- The plate where all of a robot's cables enter its base.
- Datum: the panel's centre, seen from outside, x right, y up.
- It closes a box 270 × 160 mm with 10 mm corners and a 222 × 112 mm mouth, over a 2 mm gasket. M5 threads in the box at x = −122, 0 and 122, y = ±67.
- Two size 16B connector housings at x = −80 and −20: flange 43 × 113, body 34 × 80, M4 screws at ±16, ±51.5 from each centre, reaching 6 mm below the flange.
- A separate small hatch, 88 × 106 mm, at x = 66, with M4 screws at ±38, ±47 from its centre. A 56 × 76 mm circuit board on its back must pass through.
- Heavy plugs pull with some 200 N.
- IP40. 200 a year.

The panel has to be stiff round large holes, and to hold many small screws that nobody can reach from behind. Both point to thick flat sheet: 4.76 mm mild steel, in which M4 gets nearly seven turns. Twelve such threads hold the two housings and the hatch.

The outline follows the box, 270 × 160 mm with 10 mm corners. Each housing gets a window 35 × 82 mm, which leaves a 25 mm bar between the two. The hatch's opening is 64 × 84 mm: 4 mm of room round the board, and still 12 mm of overlap at the sides and 11 at top and bottom. All the threads lie within the box's mouth, so screw ends never meet the gasket. Six 5.5 mm holes fix the panel.

A laser cuts every opening in one pass without tooling, and a jig places the threads. Zinc plated.

The part in build123d (millimetres):

```python
"""Connector panel."""

import math
from collections import namedtuple
from build123d import *

STOCK = 3                                   # on machined faces of castings
PITCH = {3: 0.5, 4: 0.7, 5: 0.8, 6: 1, 8: 1.25, 10: 1.5, 12: 1.75, 16: 2, 20: 2.5}
CLEAR = {3: 3.4, 4: 4.5, 5: 5.5, 6: 6.6, 8: 9, 10: 11, 12: 13.5, 16: 17.5}
TAP_DRILL = {3: 2.5, 4: 3.3, 5: 4.2, 6: 5, 8: 6.8, 10: 8.5, 12: 10.2, 16: 14, 20: 17.5}
DOWEL_SLOT, DOWEL_FLOAT = 10.05, 1          # a far pair's second dowel enters a slot: its width, and the room each way along it
ZERO_KEY = 10
BOX_WIDE = 270
BOX_HIGH = 160
PANEL_THICK = 4.76
PANEL_SCREWS = [(x, y) for x in (-122, 0, 122) for y in (-67, 67)]
INLETS = (-80, -20)
BOARD_AT = (66, 0)
BOARD_SIZE = (56, 76)
CELL_HATCH_SCREWS = [(x, y) for x in (-38, 38) for y in (-47, 47)]


def polar(r, angle):
    return (r * math.cos(math.radians(angle)), r * math.sin(math.radians(angle)))


def plus(a, b):
    return tuple(u + v for u, v in zip(a, b))


def face(origin, normal, x_dir=None):
    """A plane that looks along its normal."""
    return Plane(origin, x_dir or ((0, 1, 0) if abs(normal[0]) > 0.9 else (1, 0, 0)), normal)


def up(z, at=(0, 0)):
    return face((*at, z), (0, 0, 1))


Seat = namedtuple("Seat", "name plane d high inner stock lead fit ramp", defaults=(0, STOCK, 0, False, 45))
Notch = namedtuple("Notch", "name plane")
Slot = namedtuple("Slot", "name plane depth")
Pad = namedtuple("Pad", "name plane size inner")
Holes = namedtuple("Holes", "name plane points d depth tap spot ream pitch", defaults=(0, None, False, 0))


def tapped(name, plane, points, size, depth, spot=None):
    return Holes(name, plane, points, TAP_DRILL[size], depth, size, spot, pitch=PITCH[size])


def drilled_depth(holes):
    return holes.depth + 3 * holes.pitch


def lathe_solid(profile, plane=Plane.XY):
    """A profile of (r, z), turned about the plane's normal."""
    return Solid.revolve(Face(Wire.make_polygon([(r, 0, z) for r, z in profile])), 360, Axis.Z).moved(plane.location)


def pad_outline(pad):
    half = pad.size / 2
    return oblong(-half, -half, half, half, 12).moved(pad.plane.location)


def notch_outline(notch):
    return oblong(0, -ZERO_KEY / 2, 26, ZERO_KEY / 2, 4).moved(notch.plane.location)


def slot_outline(slot):
    return Face(belt([(s * DOWEL_FLOAT, 0, DOWEL_SLOT / 2) for s in (-1, 1)])).moved(slot.plane.location)


def cutters(feature):
    """What the tools take away for one feature."""
    if isinstance(feature, Pad):
        return [Solid.extrude(pad_outline(feature), feature.plane.z_dir * (STOCK + 1))]
    if isinstance(feature, Notch):
        return [Solid.extrude(notch_outline(feature), feature.plane.z_dir * -ZERO_KEY)]
    if isinstance(feature, Slot):
        return [Solid.extrude(slot_outline(feature), feature.plane.z_dir * -feature.depth)]
    if isinstance(feature, Seat):
        r, high, lead, slope = feature.d / 2, feature.high, feature.lead, math.tan(math.radians(feature.ramp))
        mouth = [(r, high - lead / slope), (r + lead + 0.2 * slope, high + 0.2), (0, high + 0.2)] if lead else [(r, high), (0, high)]
        return [lathe_solid([(0, 0), (r, 0), *mouth], feature.plane)]
    r, deep = feature.d / 2, drilled_depth(feature)
    wide = feature.tap / 2 or r
    thread = [(r, -feature.depth), (wide, -feature.depth)] if feature.tap else []
    top = [(wide, 0), (feature.spot[0] / 2, 0), (feature.spot[0] / 2, feature.spot[1]), (0, feature.spot[1])] if feature.spot else [(wide, 0.5), (0, 0.5)]
    one = lathe_solid([(0, -deep - 0.6 * r), (r, -deep), *thread, *top])
    return [one.moved(place) for place in heads(feature)]


def heads(holes):
    return [holes.plane.location * Pos(*p) for p in holes.points]


def machined(blank, features):
    with BuildPart() as piece:
        add(blank)
        for feature in features:
            add(cutters(feature), mode=Mode.SUBTRACT)
    return piece.part


def rounded(corners):
    """A face from corners (x, y, radius)."""
    outline = Face(Wire.make_polygon([c[:2] for c in corners]))
    for x, y, radius in corners:
        if radius:
            outline = outline.fillet_2d(radius, [min(outline.vertices(), key=lambda v: math.hypot(v.X - x, v.Y - y))])
    return outline if outline.normal_at().Z > 0 else -outline


def oblong(x0, y0, x1, y1, r):
    return rounded([(x0, y0, r), (x1, y0, r), (x1, y1, r), (x0, y1, r)])


def belt(circles):
    """The outline of a belt laid anticlockwise round circles (x, y, r)."""
    pairs = list(zip(circles, circles[1:] + circles[:1]))
    normals = [math.degrees(math.atan2(b[1] - a[1], b[0] - a[0]) - math.acos((a[2] - b[2]) / math.dist(a[:2], b[:2]))) for a, b in pairs]
    on = lambda c, angle: plus(c[:2], polar(c[2], angle))
    edges = []
    for (a, b), before, after in zip(pairs, normals[-1:] + normals[:-1], normals):
        edges.append(Edge.make_three_point_arc(on(a, before), on(a, before + (after - before) % 360 / 2), on(a, after)))
        edges.append(Edge.make_line(on(a, after), on(b, after)))
    return Wire(edges)


PANEL_OUTLINE = oblong(-BOX_WIDE / 2, -BOX_HIGH / 2, BOX_WIDE / 2, BOX_HIGH / 2, 10)
INLET_BOLTS = [(x, y) for x in (-16, 16) for y in (-51.5, 51.5)]
PANEL_HOLES = [(x, y, CLEAR[5]) for x, y in PANEL_SCREWS]
PANEL_CUTS = [tapped("inlet screws", up(PANEL_THICK), [(at + x, y) for at in INLETS for x, y in INLET_BOLTS], 4, PANEL_THICK + 2),
              tapped("hatch screws", up(PANEL_THICK, BOARD_AT), CELL_HATCH_SCREWS, 4, PANEL_THICK + 2)]


def inlet_window(x=0):                               # cut-out for a size 16B connector housing
    return oblong(x - 17.5, -41, x + 17.5, 41, 3)


def panel_outline():
    w, h = (size / 2 + 4 for size in BOARD_SIZE)
    return PANEL_OUTLINE.cut(*map(inlet_window, INLETS), oblong(-w, -h, w, h, 5).moved(Pos(*BOARD_AT))).faces()[0]


outline = panel_outline()
thickness = PANEL_THICK
holes = PANEL_HOLES
features = PANEL_CUTS

with BuildPart() as piece:
    with BuildSketch():
        add(outline)
        for x, y, d in holes:
            with Locations((x, y)):
                Circle(d / 2, mode=Mode.SUBTRACT)
    extrude(amount=thickness)

result = machined(piece.part, features)
```
